Design the plate between a lift's rail blocks and the carriage with the robot's arm. Datum: middle of its back face; x right, z up.

- **Behind:** four rail blocks, 70 × 112 mm, at x ±100, z ±175, each with M8 threads 50 × 50 mm apart.
- **Belt carrier, behind:** top edge at z 58, M8 threads at x ±53, z −157 and −133. It lifts everything.
- **Lock fork, behind:** M8 threads at x 127.5, z 0 and ±28.
- **Carriage, in front, flat:** M10 screws at x ±45 and ±100, z 117, and x ±62 and ±112, z −223; 12 mm dowels at x 0, z 117 and −198.
- **Bellows frames, above and below:** M5 screws at x 0 and ±110, 9 mm before the back face.

Worst load: 4.7 kN m tilt, 4.6 kN down. Width up to 320 mm. 100 a year.

Tilt sets the thickness. Between the two rows of carriage screws, 340 mm apart, 4.7 kN m becomes 13.8 kN. The upper row sits 58 mm inside the upper blocks, which bends the plate with about 0.8 kN m. At 24 mm thick, with the holes taken off, that is 34 MPa, so S235 is ample.

The plate is 290 × 504 mm, which covers all four blocks and gives the bellows frames an edge to sit on. It is laser-cut, then ground on both faces, because blocks and carriage both need a flat seat.

Every M8 screw goes in from the front, in a counterbore 10 mm deep, so the carriage lies flat over the heads. The carriage's M10 threads go right through. Two 12 mm dowels at x ±40, z 64 rest on the carrier's top edge. They carry the weight in shear, about 20 MPa, so the carrier's screws don't have to. The dowel holes for the carriage are reamed together with the carriage's own.

CAD program (FreeCAD, mm):

```python
"""Slide plate."""

import FreeCAD as App
import Part
from FreeCAD import Vector

PITCH = {3: 0.5, 4: 0.7, 5: 0.8, 6: 1, 8: 1.25, 10: 1.5, 12: 1.75, 14: 2, 16: 2, 20: 2.5}
CORE = {3: 2.5, 4: 3.3, 5: 4.2, 6: 5, 8: 6.8, 10: 8.5, 12: 10.2, 14: 12, 16: 14, 20: 17.5}
CLEAR = {3: 3.4, 4: 4.5, 5: 5.5, 6: 6.6, 8: 9, 10: 11, 12: 13.5, 14: 15.5, 20: 22}
SINK = {8: 15, 10: 18}  # counterbores


def grid(first, second):
    return [(u, v) for u in first for v in second]


def both(*sizes):
    return [side * size for size in sizes for side in (-1, 1)]


TUBE = 300
TUBE_TOP = 3000
FACE = TUBE / 2
RAIL_X = 100
PAD_T = 12
BED_T = 3
RAIL_Y = -FACE - PAD_T - BED_T
BLOCK_H = 55
BLOCK_BOLTS = 50
BLOCK_ROWS = 350
SLIDE_W, SLIDE_H, SLIDE_T, SLIDE_Z, SLIDE_SINK = 290, 504, 24, 1495, 10  # ground on both faces
SLIDE_Y = RAIL_Y - BLOCK_H
BLOCKS = grid(both(RAIL_X), both(BLOCK_ROWS / 2))
BLOCK_SCREWS = [(x + u, z + v) for x, z in BLOCKS for u, v in grid(both(BLOCK_BOLTS / 2), both(BLOCK_BOLTS / 2))]
LOCK_GAP = 3
LOCK_BLOCK_T = 12
LOCK_FORK_T = 15
LOCK_FORK_X = FACE - LOCK_BLOCK_T - LOCK_GAP - LOCK_FORK_T / 2
LOCK_FORK_SCREWS = grid([LOCK_FORK_X], [-28, 0, 28])
BELT_PITCH = 8
CLAMP_H = 80
CARRIER_TAIL = 60
CARRIER_PIN_X = 40
TAIL_SCREWS = grid(both(53), [13, 37])
TOP_T = 15
DRIVE_T = 20
SHAFT_RISE = 70
SHAFT_Z = TUBE_TOP + TOP_T + DRIVE_T + SHAFT_RISE
UPPER_CLAMP_Z, LOWER_CLAMP_Z = (SHAFT_Z - teeth * BELT_PITCH for teeth in (199, 210))
CARRIER_FOOT, CARRIER_TOP = LOWER_CLAMP_Z - CLAMP_H / 2 - CARRIER_TAIL - SLIDE_Z, UPPER_CLAMP_Z + CLAMP_H / 2 - SLIDE_Z  # from the slide's middle
FRAME_SCREW_Y = -229
FRAME_SCREW_X = (-110, 0, 110)
SHELF_Z = 1590
BACK_SCREWS = grid(both(62, 112), [-318]) + grid(both(45, 100), [22])
BACK_PIN = 12
BACK_PINS = grid([0], [-293, 22])
NY = (0, -1, 0)
PZ = (0, 0, 1)
NZ = (0, 0, -1)


def on(way, spots, level=0):
    """Places on a face that looks along way, at that level; a spot gives the two other coordinates."""
    axis = [abs(v) for v in way].index(1)
    return [(Vector(*spot[:axis], level, *spot[axis:]), Vector(*way)) for spot in spots]


def shifted(spots, u, v):
    return [(a + u, b + v) for a, b in spots]


def holes(places, d, depth):
    return [Part.makeCylinder(d / 2, depth, point, way.negative()) for point, way in places]


def taps(places, thread, depth):
    """Blind threads, drilled three pitches deeper."""
    return holes(places, thread, depth) + holes(places, CORE[thread], depth + 3 * PITCH[thread])


def counterbores(places, thread, through, depth):
    return holes(places, CLEAR[thread], through) + holes(places, SINK[thread], depth)


CARRIER_SCREWS = shifted(TAIL_SCREWS, 0, CARRIER_FOOT)
CARRIER_PINS = grid(both(CARRIER_PIN_X), [CARRIER_TOP + BACK_PIN / 2])

plate = Part.makeBox(SLIDE_W, SLIDE_T, SLIDE_H, Vector(-SLIDE_W / 2, -SLIDE_T, -SLIDE_H / 2))
cuts = counterbores(on(NY, BLOCK_SCREWS + CARRIER_SCREWS + LOCK_FORK_SCREWS, -SLIDE_T), 8, SLIDE_T, SLIDE_SINK)
cuts += holes(on(NY, shifted(BACK_SCREWS, 0, SHELF_Z - SLIDE_Z), -SLIDE_T), 10, SLIDE_T)
cuts += holes(on(NY, shifted(BACK_PINS, 0, SHELF_Z - SLIDE_Z) + CARRIER_PINS, -SLIDE_T), BACK_PIN, SLIDE_T)
for way in (PZ, NZ):
    cuts += taps(on(way, grid(FRAME_SCREW_X, [FRAME_SCREW_Y - SLIDE_Y]), way[2] * SLIDE_H / 2), 5, 11)

result = plate.cut(cuts).removeSplitter()
Part.show(result)
```
